Two of these hold the moving end of each upper link, which keeps a pallet truck's forks level as they rise.
- They stand on the front face of the steel heel plate, to which they are joined for good.
- Pin: 21.95 mm, its axis 33 mm ahead of that face, running across the truck.
- Between the two lugs swings a link 25 mm thick, with 3 mm free on each side. Shim rings 32 mm across bear on their outer faces.
- Load: up to 4 kN along the link, push or pull, if one of the truck's two links takes it all. Each lug gets half. The link tilts about 20° up and down.
- The pin must run true through both lugs.
- 600 a year.

The load is small: 2 kN on a 22 mm hole in 12 mm plate is under 8 MPa. What matters is a straight pin and a sound weld, so a flat lug laser cut from S355 is enough.

The outline is a rounded eye that widens to an 80 mm foot on the heel plate. That is a long weld for a pin only 33 mm away, and it holds against the link's push and pull at either tilt. The eye's 24 mm radius leaves 13 mm of metal round the hole and gives the shim rings a full face.

Welding would pull two finished holes out of line. They are therefore reamed together once both lugs stand on the plate, and their mouths get a 0.5 mm chamfer to lead the pin in.

The part in FreeCAD (millimetres):

```python
"""Link lug, where it stands on the truck with the forks down: y runs back toward the fork tips, z up from the floor.
The heel plate's front face is at y = HEEL_IN, and x = 0 is the middle of the lug's thickness."""

import math
import FreeCAD as App
import Part
from FreeCAD import Vector

LEAD_IN = 0.5
HEEL_Y = 530
HEEL_T = 12
HEEL_IN = HEEL_Y - HEEL_T
LUG_T = 12
LUG_R = 24
PIN_D = 22
ROCKER_MOVING = (485, 102)
LINK_RISE = 360
LINK_MOVING = (ROCKER_MOVING[0], ROCKER_MOVING[1] + LINK_RISE)


def polar(r, angle):
    return r * math.cos(math.radians(angle)), r * math.sin(math.radians(angle))


def lead_in(part, *sizes):
    """Chamfers the mouths of the holes of these sizes in the part at hand."""
    mouths = [e for e in part.Edges if isinstance(e.Curve, Part.Circle) and e.isClosed()
              and any(abs(2 * e.Curve.Radius - d) < 1e-3 for d in sizes)]
    return part.makeChamfer(LEAD_IN, mouths)


def make_link_lug():
    x = -LUG_T / 2
    pin = Vector(x, *LINK_MOVING)
    bottom = Vector(x, HEEL_IN, LINK_MOVING[1] - 40)
    top = Vector(x, HEEL_IN, LINK_MOVING[1] + 40)

    # The flanks run from the heel's corners tangent to the round end
    to_top = top - pin
    angle = math.degrees(math.atan2(to_top.z, to_top.y) + math.acos(LUG_R / to_top.Length))
    upper, end, lower = (pin + Vector(0, *polar(LUG_R, a)) for a in (angle, 180, -angle))

    outline = Part.Wire([
        Part.LineSegment(bottom, top).toShape(),
        Part.LineSegment(top, upper).toShape(),
        Part.Arc(upper, end, lower).toShape(),
        Part.LineSegment(lower, bottom).toShape(),
    ])
    lug = Part.Face(outline).extrude(Vector(LUG_T, 0, 0))
    lug = lug.cut(Part.makeCylinder(PIN_D / 2, LUG_T, pin, Vector(1, 0, 0)))
    return lead_in(lug, PIN_D)


result = make_link_lug()
Part.show(result)
```
